This is the upper half of a drone's leg and the only spring in its landing gear, so it should bend rather than pass the shock on. Datum: the shoulder of the lower leg, on the axis of its tang; z up, x forward, mm.

Below, the tang is 5.5 square and rises to z 21. A 2.5 mm pin, 12 long, crosses it fore and aft at z 13.5.

Above, the leg plugs into a socket that opens at z 44.5, centred at x −21. The socket is 20.3 by 12.3 with 2.6 chamfers, the long side fore and aft, and 16 deep. Two M3 screws enter from the outboard side at z 53.5, 4 mm each side of its centre.

On the way the leg passes a slot in the hull, at about z 37, from x −32 to −5 and 12.6 wide.

A 3 g landing puts 33 N on the skid, 53 mm outboard. 40 a year, outdoors.

Nylon is some forty times softer than aluminium, so I made a short leg of it the spring; it is too stiff to do that alone, and foam feet under the skids are to give most of the travel. I print it in PA12, lying on its side, so that the bending runs along the layers.

The load makes 33 × 53 = 1,750 N·mm. The leg is 12 mm wide throughout, and its length fore and aft grows from 12.5 mm at the knee to 20 at the top as it curves back 21 mm. The weakest section is at the knee's mouth, where a 5.7 mm square hole takes the tang. Its modulus is about 226 mm³, so the stress is 8 MPa.

It holds, but it hardly bends. Over 39 mm of free length, with a second moment of about 2,000 mm⁴ and nylon's 1,700 MPa, it turns 1,750 × 39 / (1,700 × 2,000) = 0.02 rad, so the skid gives 53 × 0.02 = 1 mm. With the rotors idle, that keeps a touchdown within 3 g only up to √(9.81 × 0.001) = 0.1 m/s; a faster one passes more shock on. Thinning the leg is no sure cure: it bends only as the skid slides outward. Its middle is 140 mm above the ground, so a grip of more than 53 / 140 = 0.4 of the load stops that.

So I ask the skids' designer for foam feet, which give straight up. The rubber pads there have only 7 mm under the tube. The feet are to be 18 mm deep there and to give 9 mm under the same 33 N, which is enough for √(9.81 × 0.009) = 0.3 m/s even if the leg doesn't bend. In closed-cell foam that takes 40 kPa at half its height, that makes two feet of 16 × 26 mm under each skid. The drone then stands 11 mm higher; this leg's load and shape stay the same. Until the skids have these feet, 0.1 m/s remains the limit.

The leg runs on into the socket at full section, with no step where it would break. Two 4 mm holes there take M3 inserts, set in from the outboard side, where the screws enter. The hole for the knee pin is 2.8 mm, a loose fit; the pin is to sit tight in the tang, and glue fills the rest.

The model, in FreeCAD:

```python
"""Upper leg. Curves back from the knee to its tenon; the origin is the centre of its lower face, 5.5 above the lower leg's shoulder.
The heights in the constants count from a level 114.5 below that shoulder."""

import FreeCAD as App
import Part
from FreeCAD import Vector

M3_INSERT = 4
KNEE_Z = 114.5
TANG = 5.5
TANG_L = 21
KNEE_PIN_Z = 128
KNEE_PIN_D = 2.5
THIGH = [(120, 0, 12.5), (128, -0.6, 13.8), (135, -2.5, 16), (142, -6.9, 17), (150, -14.6, 18.8), (159, -21, 20)]  # z, x, length
THIGH_W, THIGH_CHAMFER = 12, 2.6  # the nylon thighs bend a little; foam feet under the skids are to give most of the travel
MOUNT_Z = THIGH[-1][0]
TENON_H = 16
TENON_SCREW = 4
TENON_Z = 168
TENON_X, TENON_L = THIGH[-1][1:]


def thigh_section(x, length, z, extra=0):
    """The chamfered outline at height z; extra carries the chamfers on past each side."""
    a, b = length / 2, THIGH_W / 2 + extra
    c = THIGH_CHAMFER + extra
    corners = [(a, c - b), (a, b - c), (a - c, b), (c - a, b),
               (-a, b - c), (-a, c - b), (c - a, -b), (a - c, -b)]
    points = [Vector(x + px, py, z) for px, py in corners]
    return Part.makePolygon(points + points[:1])


foot = THIGH[0][0]

# the curved thigh, lofted over-wide and trimmed to flat sides
sections = [thigh_section(x, length, z - foot, 1) for z, x, length in THIGH]
thigh = Part.makeLoft(sections, True, False, False, 8)
thigh = thigh.common(Part.makeBox(100, THIGH_W, 80, Vector(-60, -THIGH_W / 2, -10)))

# the tenon, chamfered around its top
tenon = Part.Face(thigh_section(TENON_X, TENON_L, MOUNT_Z - foot)).extrude(Vector(0, 0, TENON_H))
top = MOUNT_Z + TENON_H - foot
tenon = tenon.makeChamfer(0.8, [e for e in tenon.Edges if abs(e.CenterOfMass.z - top) < 1e-4])

leg = thigh.fuse(tenon).removeSplitter()

socket = TANG + 0.2
cuts = [Part.makeBox(socket, socket, KNEE_Z + TANG_L + 0.2 - foot, Vector(-socket / 2, -socket / 2, 0))]
for end in (-1, 1):
    # the inserts go in on the outer side
    cuts.append(Part.makeCylinder(M3_INSERT / 2, 20, Vector(TENON_X + end * TENON_SCREW, -10, TENON_Z - foot), Vector(0, 1, 0)))
cuts.append(Part.makeCylinder(KNEE_PIN_D / 2 + 0.16, 30, Vector(-15, 0, KNEE_PIN_Z - foot), Vector(1, 0, 0)))
for tool in cuts:
    leg = leg.cut(tool)

result = leg
Part.show(result)
```
